A drone's propeller twists on to an adapter by a quarter turn. This part stops it from twisting back, until a finger presses it from above.

Heights are from the motor's top face. The adapter is glass-filled nylon. Its post has a 7.25 mm bore, open at 7.8 mm. Below, a cross slot about 4.7 mm wide and 14.4 mm long ends in a ceiling at 4.9 mm. The ceiling reaches 5.3 mm from the axis; farther out the slot is open at the top. A coil spring 3.6 mm across stands at 1 mm and is 5.7 mm long when fitted; nothing may go below 1 mm. Once turned home, the propeller has a keyway over the slot, 4.6 mm wide and 14.6 mm long, open from its underside at 3.7 mm up to 5.9 mm. The hub's top is at 9.4 mm.

Motor braking can put up to 0.13 N m on the lock. It is used every day, dry, with dust about. Quantity: 15,000 a year.

The part slides in a nylon bore every day without grease, so I mould it in acetal, which runs well against nylon.

A 7 mm stem guides it. Its draft takes it to 6.9 mm at the post's top, which leaves 0.35 mm of play there. Two wings, 4.4 mm wide and 13.4 mm over their tips, lie in the cross slot from 3 to 4.9 mm. The slot's ceiling keeps the button captive. The wings stand 1.2 mm up in the propeller's keyway, with 0.1 mm on each side. At about 6 mm radius, 0.13 N m puts 11 N on each wing, which is little for a section of this size.

The top stands at 9.2 mm, under the hub's rim. Pressed flush with the post it has moved 1.4 mm, and the wings are 0.2 mm clear of the hub. There are 2 mm of travel in all. A 4.2 mm blind hole takes the spring. Each wing tip has a notch 0.6 mm deep, so the gate's stub there can't rub in the slot.

The model, in build123d:

```python
"""Left button. Its wings rise into the propeller's keyway."""

import math
from build123d import *

DRAFT = 1
FINE_DRAFT = 0.6  # bores, ribs and guides
SPRING_FITTED = 5.7
LOCK_SPRING = (3.6, 0.35, 4, 7.5)
SPIGOT_H = 1
LOCK_D = 7
LOCK_TOP = 9.2
LUGS = {1: (4.2, 7), -1: (3.2, 8)}  # width and reach, for each hand
WING_TIP, WING_Z, WING_NOTCH = 6.7, (3, 4.9), 0.6  # the gate lies in the notch
CUT = Mode.SUBTRACT


def tan(a):
    return math.tan(math.radians(a))


def shape(points, plane=Plane.XY, r=0):
    """A sketch through the points, its corners rounded by r."""
    if sum(a[0] * b[1] - a[1] * b[0] for a, b in zip(points, [*points[1:], points[0]])) < 0:
        points = points[::-1]
    with BuildSketch(plane) as sketch:
        Polygon(*points, align=None)
        if r:
            fillet(sketch.vertices(), r)
    return sketch.sketch


class Rod(BasePartObject):
    """A round boss or hole from a to b, d across at a. Draft narrows it toward b; negative draft widens it."""

    def __init__(self, d, a, b, draft=0, mode=Mode.ADD):
        way = Vector(b) - Vector(a)
        plane, end = Plane(a, z_dir=way), d / 2 - way.length * tan(draft)
        super().__init__(Solid.make_cone(d / 2, end, way.length, plane) if draft else Solid.make_cylinder(d / 2, way.length, plane), mode=mode)


class Boss(Rod):
    """The same along z."""

    def __init__(self, d, z0, z1, draft=0, mode=Mode.ADD):
        super().__init__(d, (0, 0, z0), (0, 0, z1), draft, mode)


class Pad(BasePartObject):
    """A block or pocket of the sizes x and y (a length about the middle, or from and to) at z0, which draft narrows toward z1."""

    def __init__(self, x, y, z0, z1, draft=0, r=0, plane=Plane.XY, mode=Mode.ADD):
        (x0, x1), (y0, y1) = (v if isinstance(v, tuple) else (-v / 2, v / 2) for v in (x, y))
        ends = []
        for z, less in ((z0, 0), (z1, abs(z1 - z0) * tan(draft))):
            corners = [(x0 + less, y0 + less), (x1 - less, y0 + less), (x1 - less, y1 - less), (x0 + less, y1 - less)]
            ends.append(shape(corners, Plane.XY.offset(z), r and max(r - less, 0.2)).face())
        block = Solid.make_loft([end.outer_wire() for end in ends], ruled=True) if draft else Solid.extrude(ends[0], Vector(0, 0, z1 - z0))
        super().__init__(plane.location * block, mode=mode)


hand = 1

with BuildPart() as button:
    Boss(LOCK_D, WING_Z[0], LOCK_TOP, FINE_DRAFT)
    chamfer(button.faces().sort_by(Axis.Z)[-1].edges(), 0.6)
    Pad(LUGS[hand][0] + 0.2, 2 * WING_TIP, *WING_Z, r=1)
    with GridLocations(0, 2 * (WING_TIP + WING_NOTCH), 1, 2):
        Boss(4 * WING_NOTCH, *WING_Z, mode=CUT)
    Boss(LOCK_SPRING[0] + 0.6, WING_Z[0], SPIGOT_H + SPRING_FITTED, DRAFT, CUT)

result = button.part
```
